- Holds the foot of a hydraulic lift cylinder between two lugs on a mast.
- Cylinder eye: 35 mm wide, 30.1 mm bore, centred between the lugs.
- Lugs: 19 mm thick, bores 30.3 mm, inner faces 37 mm apart and outer faces 75.1 mm apart.
- Load: 40.5 kN straight down the cylinder, at the relief valve's 130 bar and 63 mm bore. It comes and goes with each lift.
- The eye swings only by the mast's small errors.
- A fitter must be able to take the pin out to either side with hand tools when the cylinder is changed.
- Indoors, dry; 40 a year.

Bending governs here, not shear. With 1 mm of air on each side of the eye, half the load acts at about 19 mm: 20.3 kN × 19.3 mm = 390 N m. On a 30 mm pin that is 147 MPa, while shear is only 29 MPa. The load repeats with every lift, so I use quenched and tempered 42CrMo4, which leaves a wide margin at a diameter that the eye fixes.

The pin is turned to 29.96 mm, a loose fit with 0.14 mm of play in the eye and 0.34 mm in the lugs. It has no head. A groove near each end takes a standard circlip, so a fitter can remove either one and push the pin out to the opposite side, with the other circlip still on it.

The grooves stand 75.7 mm apart, which leaves 0.6 mm of play over the lugs. Beyond each groove, about 4 mm of pin backs the circlip, and chamfered ends ease entry. Overall length is 86.7 mm.

The part in CadQuery (millimetres):

```python
"""Foot pin."""

import cadquery as cq

T19 = 19.05
CLIPS = {16: (15.2, 1, 21), 30: (28.6, 1.5, 37)}  # DIN 471: groove, thickness, outside
CYL_PIN = 30
CYL_EYE_W = 35
LUG_Y = CYL_EYE_W / 2 + 1

d = CYL_PIN
grip = 2 * (LUG_Y + T19) + 0.6

groove, t, _ = CLIPS[d]
r, g = d / 2 - 0.02, grip / 2
end = [
    (r, g),
    (groove / 2, g),
    (groove / 2, g + t + 0.1),
    (r, g + t + 0.1),
    (r, g + t + 3.2),
    (r - 0.8, g + t + 4),
    (0, g + t + 4),
]
start = [(x, -z) for x, z in end[::-1]]

pin = cq.Workplane("XZ").polyline(start + end).close().revolve(360, (0, 0), (0, 1))

result = pin
```
